A deck railing on a yard vehicle needs one intermediate upright. From the top face of its foot plate as datum, the top rail's centre is 833 mm up; a lower rail meets the upright from one side at 603 mm, and a short stub continues it on the other. Both rails are round tube of 33.7 mm. Someone leaning on the top rail may push with 0.6 kN, and the upright should bear that alone. It stands outdoors in salt air; 30 a year are needed.

The push bends the post most at its foot: 0.6 kN × 833 mm = 0.5 kNm. Tube of 33.7 x 3.2 mm has a section modulus of 2,140 mm³, so it sees about 234 MPa. S355 bears that with a margin; S235 would be at its yield point.

The post has the rails' diameter, so the lower rail does not stand out beside it, and the works stocks one tube for post and rails.

The post is 827 mm long, square at its foot and coped at its top to the rail's radius of 16.85 mm, so that weld closes the joint all round. Sawn square at the rail's underside, at 816 mm, it would touch the rail along one line only; beside that line the gap would open to 17 mm, and weld can bridge just its narrow part. The rest would let rain and salt into the tube, where the powder does not reach, and it would rust unseen down to the foot, where the push bends it most. That is worth a coping cut on 30 posts a year.

The post ends 6 mm below the rail's centre, which leaves the cope's two tips 1.1 mm thick; carried up to the centre, they would run out to nothing and burn away under the weld. It is powder coated once the railing is welded.

The tube stays open only at its foot, through a 14 mm hole in the foot plate, which lets the hot air out as the last weld closes. The plate is bedded in sealant on the deck, so that no salt water creeps in there.

The part in FreeCAD (millimetres):

```python
"""Railing post."""

import FreeCAD as App
import Part
from FreeCAD import Vector

T10 = 9.53
T13 = 12.7
BASE_Z = (1295, 1375)  # underside and top of the frame under the deck, from the ground
DECK_Z = BASE_Z[1] + T10
RAIL_TUBE = (33.7, 3.2)
FOOT_Z = DECK_Z + T13  # post and railing stand on bolted feet
RAILING_Z = (2000, 2230)
TIP_DROP = 6  # the post ends this far below the top rail's centre, so that its coped tips are blunt

d, wall = RAIL_TUBE
height = RAILING_Z[1] - TIP_DROP - FOOT_Z
part = Part.makeCylinder(d / 2, height).cut(Part.makeCylinder(d / 2 - wall, height))

# coped to the top rail, which runs along X, so that weld closes the joint all round
rail = Part.makeCylinder(d / 2, 2 * d, Vector(-d, 0, RAILING_Z[1] - FOOT_Z), Vector(1, 0, 0))
part = part.cut(rail)

result = part
Part.show(result)
```
